At the corners of the robot's deck cover, the sloping side edge meets a nose that is folded down, and a free corner is left open above the wheel. Fill and stiffen it. This hand fits front left and rear right, so 60 a year.

Datum: the outer lower point where side edge and nose corner meet, at the front left. From there the side edge runs straight back. Its strip rises inward, 18 mm up for every 32 mm in. The nose's corner wall turns inward at 45 degrees and drops 46 mm; the tail's, which this part meets at the rear right, does the same but drops only 42 mm. All of this is 2 mm aluminium 5052, welded and painted white as one cover.

The tyre is the limit: 210 mm radius, its axle 194 mm behind and 242 mm below the datum, and it can rise 42 mm. It also steers: at full lock to the right, the front left wheel turns 19 degrees about a kingpin that stands abreast of the axle, 60 mm inboard of the datum, and its centre comes 28 mm forward. Only handling loads, plus stones and spray from the wheel.

It is welded to 5052 sheet and painted with it, so it is the same 2 mm sheet, laser-cut and bent once. No tool is needed beyond the press brake.

The upright web is 45 mm long and 39 mm deep. Its front edge meets the nose's corner wall to within 5 mm of the bottom; its top edge runs under the deck's edge. A web 42 mm deep would follow the nose further down, but at the rear right it would stick out 2.3 mm below the tail's shorter wall and leave a sharp corner there. At 39 mm it ends 0.7 mm above that wall's lower edge.

A square web would come within about 7 mm of the risen tyre straight ahead, and be struck by it at full lock. I cut its lower rear corner off on a slant, from 10 mm behind the front at the bottom to 5 mm under the top at the rear. That leaves about 31 mm with the wheel fully up and straight ahead. At full lock it leaves at least 10 mm, with the tyre taken at its full 210 mm radius right across its width.

The flange is 31 mm long and 16 mm wide. It is bent through about 61 degrees, so it lies flat under the sloping strip (29 degrees) and gives the weld an overlap instead of an edge. It starts 14 mm behind the corner, clear of the nose's own bend.

CAD program (CadQuery, mm):

```python
"""Wheel arch gusset, as it stands at the front left: x runs back, y up and z outward.
The origin is on the inside of the 2 mm cover, 1.4 behind and 2.3 below the brief's datum."""

from math import atan2, cos, hypot, sin, tan
import cadquery as cq

DECK_Z, SKIN = 470, 2
DECK_X = 315
DECK_EDGE_Z = 452
FLAT_X = 283

slope_length = hypot(DECK_X - FLAT_X, DECK_Z - DECK_EDGE_Z)
run = 16 * (DECK_X - FLAT_X) / slope_length
rise = 16 * (DECK_Z - DECK_EDGE_Z) / slope_length

# The flange is bent back from the plate, at an inside radius of SKIN
angle = atan2(run, rise)
setback = 2 * SKIN * tan(angle / 2)


def on_bend(radius, turn):
    """Point (y, z) on the bend, at a radius from its axis and a turn from the plate."""
    return -setback + radius * sin(turn), -2 * SKIN + radius * cos(turn)


# Plate, with a relief 3 wide beside the bend
plate = (
    cq.Workplane("XY")
    .polyline([(0, 0), (0, -39), (10, -39), (45, -5), (45, -setback), (11, -setback), (11, 0)])
    .close()
    .extrude(-SKIN)
)

# Bend and flange
flange = (
    cq.Workplane("YZ", origin=(14, 0, 0))
    .moveTo(-setback, 0)
    .threePointArc(on_bend(2 * SKIN, angle / 2), on_bend(2 * SKIN, angle))
    .lineTo(rise, -run)
    .lineTo(rise - SKIN * sin(angle), -run - SKIN * cos(angle))
    .lineTo(*on_bend(SKIN, angle))
    .threePointArc(on_bend(SKIN, angle / 2), on_bend(SKIN, 0))
    .close()
    .extrude(45 - 14)
)

result = plate.union(flange)
```
